Sheet covers close the cabinet of a site machine, and come off for service again and again. Each is held by M6 hexagon screws. This part gives one screw its thread.
- It stands on the edge of a frame rail, a tube with a 2.5 mm wall, or hangs from the underside of the steel deck.
- Datum: the edge of that rail or deck. The screw's axis lies 19.5 mm from it.
- The outer face is the seat for the cover, on the rails level with the frame's outer face. The cover is 1.5 mm thick, and the screw reaches 8.5 mm behind it.
- The largest cover weighs 3.3 kg (604 x 460 x 1.5 mm of steel) and hangs on four screws. Knocks and overtightening matter more than weight.
- Wet scale and coolant get behind the covers.
- One design for all 24 places: 9600 a year.

Threaded straight into the rail, an M6 screw would hold by two and a half turns, as the wall is 2.5 mm and the pitch 1 mm. Covers that come off often would soon strip that. So the thread gets its own piece of 8 mm plate, which gives eight turns, and the 8.5 mm of screw use them all.

The tab is a plain rectangle of 24 x 32 mm, laser-cut from S235 and then tapped. The hole is 19.5 mm from the welded edge, as asked, and 12.5 mm from the free one. It lies in the middle of the width, so the tab has no left or right hand and fits rails and deck alike. That matters with 9600 a year.

The edge of 24 x 8 mm is welded to the frame, and S235 suits that.

The part in build123d (millimetres):

```python
"""Panel tab. Origin on the screw's axis, in the outer face (z = 0); the edge welded to rail or deck, the brief's datum, lies at y = -19.5."""

from functools import cache
from build123d import *

TAB_W = 24
TAB_H = 32
TAB_T = 8
TAB_HOLE = 19.5
CUT = Mode.SUBTRACT
CENTRE = [(0, 0)]


def block(xs, ys, zs, r=0, mode=Mode.ADD):
    """A box between limits; r rounds its upright edges."""
    with BuildSketch(Plane.XY.offset(min(zs))) as plan:
        with Locations((sum(xs) / 2, sum(ys) / 2)):
            w, h = abs(xs[1] - xs[0]), abs(ys[1] - ys[0])
            RectangleRounded(w, h, r) if r else Rectangle(w, h)
    extrude(plan.sketch, abs(zs[1] - zs[0]), mode=mode)


def disc(d, zs, spots=CENTRE, plane=Plane.XY, mode=Mode.ADD):
    with BuildSketch(plane.offset(min(zs))) as plan:
        with Locations(*spots):
            Circle(d / 2)
    extrude(plan.sketch, abs(zs[1] - zs[0]), mode=mode)


def bore(d, zs, spots=CENTRE, plane=Plane.XY):
    disc(d, zs, spots, plane, CUT)


@cache
def make_panel_tab():
    with BuildPart() as p:
        block((-TAB_W / 2, TAB_W / 2), (-TAB_HOLE, TAB_H - TAB_HOLE), (-TAB_T, 0))
        bore(6, (-TAB_T, 0))
    return p.part


result = make_panel_tab()
```
